- Turns a gear's rotation into the push that raises a demonstrator's leg; full turns, 15 rpm, indoors.
- Datum: gear axis and the gear's front face.
- Gear hub: 17.8 mm square, 5 mm high, hollow. A washer and ring inside it must stay reachable from the front.
- Gear face: recess 8.4 mm across and 5 mm deep, 19 mm from the axis, with a 3.4 mm hole through its floor.
- Crank pin: 14.6 mm, turning freely, 70 mm from the axis on the same line as the recess.
- Coupler: 5 mm thick, starts 3 mm in front of the crank.
- Loads: 0.68 N m of torque; up to 32 N at the pin, acting in the coupler's mid-plane.
- The front is on show. Make 5 a year.

A flat bar does this job: 30 mm wide, round-ended, 5 mm thick and flush with the gear's hub. An 18 mm square opening takes the torque on the hub's flats and leaves the view into it. The pin turns in a plain 15 mm hole.

The coupler pushes 8 mm in front of the crank's middle, so the bar bends out of its plane: 32 × 8 = 256 N mm. Beside the square opening 12 mm of width remains, which gives about 5 MPa. With the bending from the torque it stays under 10 MPa, little for PLA.

A bare 5 mm plate is too thin for a 6 mm threaded insert. I add a boss 8 mm across and 5 mm long at the back, which sinks into the gear's recess. The insert's hole is 8 mm deep and leaves 2 mm of skin, so no screw shows. It prints solid, show face down and boss up.

The part in CadQuery (millimetres):

```python
"""Crank."""

import cadquery as cq

LEAD_IN = 0.4  # chamfer on bores, pins and edges
M3_INSERT_D = 4
INSERT_HOLE_L = 8
HUB = 18
CRANK_BOSS_AT, CRANK_BOSS_D, CRANK_BOSS_L = (19, 0), 8, 5
LINK_W, LINK_T, LINK_HOLE_D = 30, 5, 15  # thickness
CRANK_R = 70

link = (
    cq.Workplane("XY")
    .moveTo(CRANK_R / 2, 0)
    .slot2D(CRANK_R + LINK_W, LINK_W)
    .moveTo(0, 0)
    .rect(HUB, HUB)
    .moveTo(CRANK_R, 0)
    .circle(LINK_HOLE_D / 2)
    .extrude(LINK_T)
    .faces("|Z")
    .edges()
    .chamfer(LEAD_IN)
)

boss_end = cq.Workplane("XY", origin=(*CRANK_BOSS_AT, -CRANK_BOSS_L))
boss = boss_end.circle(CRANK_BOSS_D / 2).extrude(CRANK_BOSS_L).faces("<Z").edges().chamfer(LEAD_IN)
insert_hole = (
    cq.Workplane("XY", origin=(*CRANK_BOSS_AT, -CRANK_BOSS_L))
    .circle(M3_INSERT_D / 2)
    .extrude(INSERT_HOLE_L)
)

result = link.union(boss).cut(insert_hole)
```
